A 35 rpm gearmotor turns the feed rotor of a ball launcher through one pair of gears. Design the small gear on the motor.

Heights are from the gearbox's front face. The 6 mm shaft ends at 21 mm, and has a flat 2.5 mm from its axis between 9 and 21 mm. Screw heads and the gearbox boss reach up to 6.7 mm. The driven gear is acetal, module 1, 20°, with 50 teeth between heights of 17 and 25 mm; its axis is 40 mm away. The rotor must turn at 21 rpm.

Motor and gear are fitted together from below, through a 46 mm hole whose centre lies 5 mm from the shaft, on the side away from the driven gear. The torque limit at the rotor is 1.2 N m. It runs indoors with a little grease. Quantity: 300 a year.

The ratio is 35/21, so 50 teeth call for 30. At module 1 the centres then come to (30 + 50)/2 = 40 mm, as required. The tip diameter of 32 mm passes the hole with 2 mm to spare at the tight side.

At the limit the pinion carries 1.2 x 30/50 = 0.72 N m, or 48 N at its 15 mm pitch radius. Over 8 mm of shared face that is about 17 MPa at the tooth root, which is low for brass. Brass also runs well against acetal and cuts cleanly. The blank is turned and reamed, then hobbed on its bore.

The teeth are 10 mm long and reach 2 mm below the mating face, so a pinion that sits a little high loses no contact. A hub of 16 x 7 mm points toward the motor. Its M3 set screw meets the shaft's flat at a height of 12 mm. The teeth are thinned by 0.1 mm for backlash.

The part in build123d (millimetres):

```python
"""Pinion, drawn upside down: z = 0 is its end face 25 mm above the gearbox's front face, and z runs toward the motor."""

import math
from build123d import *

LEAD = 0.5
MODULE = 1
PINION_TEETH = 30
BACKLASH = 0.1
PINION_FACE = 10
PINION_HUB_D = 16
PINION_HUB_L = 7
PINION_SCREW_Z = PINION_FACE + 3
GEARBOX_SHAFT = 6
UP = (Align.CENTER, Align.CENTER, Align.MIN)
DOWN = (Align.CENTER, Align.CENTER, Align.MAX)
X = Vector(1, 0, 0)
Z = Vector(0, 0, 1)
SIDES = (-1, 1)


def sin(a):
    return math.sin(math.radians(a))


def cos(a):
    return math.cos(math.radians(a))


def polar(r, a):
    return r * cos(a), r * sin(a)


def facing(point, way):
    """A place on a face whose outward normal is way."""
    return Plane(origin=point, z_dir=way).location


def boss(d, z0, z1, mode=Mode.ADD):
    with Locations((0, 0, z0)):
        Cylinder(d / 2, z1 - z0, align=UP, mode=mode)


def drilled(d, depth):
    Cylinder(d / 2, depth, align=DOWN, mode=Mode.SUBTRACT)


def rims(part, *places):
    """The round edges of a turned part at these (diameter, z)."""
    return [e for e in part.edges().filter_by(GeomType.CIRCLE) if any(abs(2 * e.radius - d) < 1e-3 and abs(e.arc_center.Z - z) < 1e-3 for d, z in places)]


def involute(teeth):
    """Outline of a 20 degree spur gear with a tooth on +x."""
    pitch = MODULE * teeth / 2
    base, root, tip = pitch * cos(20), pitch - 1.25 * MODULE, pitch + MODULE
    roll = lambda r: math.degrees(math.tan(math.acos(min(base / r, 1))) - math.acos(min(base / r, 1)))
    half = lambda r: 90 / teeth - math.degrees(BACKLASH / 2 / pitch) + roll(pitch) - roll(r)
    with BuildSketch(mode=Mode.PRIVATE) as gear:
        with BuildLine():
            for k in range(teeth):
                a = 360 * k / teeth
                for s in SIDES:
                    ThreePointArc(*[polar(r, a + s * half(r)) for r in (root, pitch, tip)])
                ThreePointArc(polar(tip, a - half(tip)), polar(tip, a), polar(tip, a + half(tip)))
                ThreePointArc(polar(root, a + half(root)), polar(root, a + 180 / teeth), polar(root, a + 360 / teeth - half(root)))
        make_face()
    return gear.sketch


teeth, top = involute(PINION_TEETH), PINION_FACE + PINION_HUB_L
with BuildPart() as pinion:
    extrude(teeth, PINION_FACE, dir=Z)
    boss(PINION_HUB_D, PINION_FACE, top)
    boss(GEARBOX_SHAFT, 0, top, Mode.SUBTRACT)
    chamfer(rims(pinion, (PINION_HUB_D, top), (GEARBOX_SHAFT, 0)), LEAD)
    with Locations(facing((PINION_HUB_D / 2, 0, PINION_SCREW_Z), X)):
        drilled(3, PINION_HUB_D / 2)

result = pinion.part
```
